A slip clutch inside a small aluminium pulley protects a robot's gearbox. This part spreads the spring's force over one friction lining and must turn with the pulley, so that the spring sees no torque.

- Lining: 24 mm inside and 36 mm outside diameter, bonded to one face.
- Spring: a disc spring whose inner edge, 20.4 mm in diameter, presses on the other face with 1890 N. The clutch is set by its torque, so if the linings grip less than expected, this can rise to 2600 N.
- Pulley: a round chamber of 36.4 mm, with four round pockets of 5 mm diameter centred at radius 17.7 mm.
- The plate must move freely along the axis as the lining wears.
- Torque through this face: 10 N m, half of the clutch's 20.
- Sealed and dry, but some damp is possible.
- 80 a year, with no dedicated tools.

The spring presses near the bore while the lining supports the plate further out, so the plate is bent like a dished ring. The moment is 1890 N × 4.9 mm / 2π = 1.5 N m. At 3 mm thickness that gives about 155 MPa at the bore's edge, below the roughly 205 MPa yield of 304. With the spring at 2600 N it is about 210 MPa, so the skin at the bore's edge just yields; but the moment is then 2.0 N m, and the whole section gives way only at 205 MPa × 9.5 mm × (3 mm)² / 4 = 4.4 N m, so the plate holds. At 2 mm it would be about 350 MPa even with 1890 N, and the plate would stay bent.

Laser cutting from stainless sheet makes the whole outline without a tool, and the metal doesn't rust against the lining. The disc is 36 mm across, as large as the lining, with 0.2 mm of play all round.

Four rounded dogs stand in the pulley's pockets with 0.1 mm of play, so the plate can follow wear. Each carries 10 N m / 17.7 mm / 4 = 141 N, which is light for the aluminium. The 17 mm bore leaves a land under the spring's inner edge.

The part in FreeCAD (millimetres):

```python
"""Pressure plate. Turns with the pulley, so that the spring carries no torque"""

import FreeCAD as App
import Part
from FreeCAD import Vector

CLUTCH_ROOM = 36.4
PRESSURE_PLATE, DOGS, DOG_AT_R, DOG_POCKET, DOG_PLAY = (17, 3), 4, 17.7, 5, 0.1  # bore and thickness; its dogs stand in pockets of the pulley

bore, thickness = PRESSURE_PLATE

plate = Part.makeCylinder(CLUTCH_ROOM / 2 - 2 * DOG_PLAY, thickness)
dog = Part.makeCylinder(DOG_POCKET / 2 - DOG_PLAY, thickness, Vector(-DOG_AT_R, 0, 0))
dogs = [dog.rotated(Vector(0, 0, 0), Vector(0, 0, 1), i * 360 / DOGS) for i in range(DOGS)]
plate = plate.multiFuse(dogs).removeSplitter()
plate = plate.cut(Part.makeCylinder(bore / 2, thickness))

result = plate
Part.show(result)
```
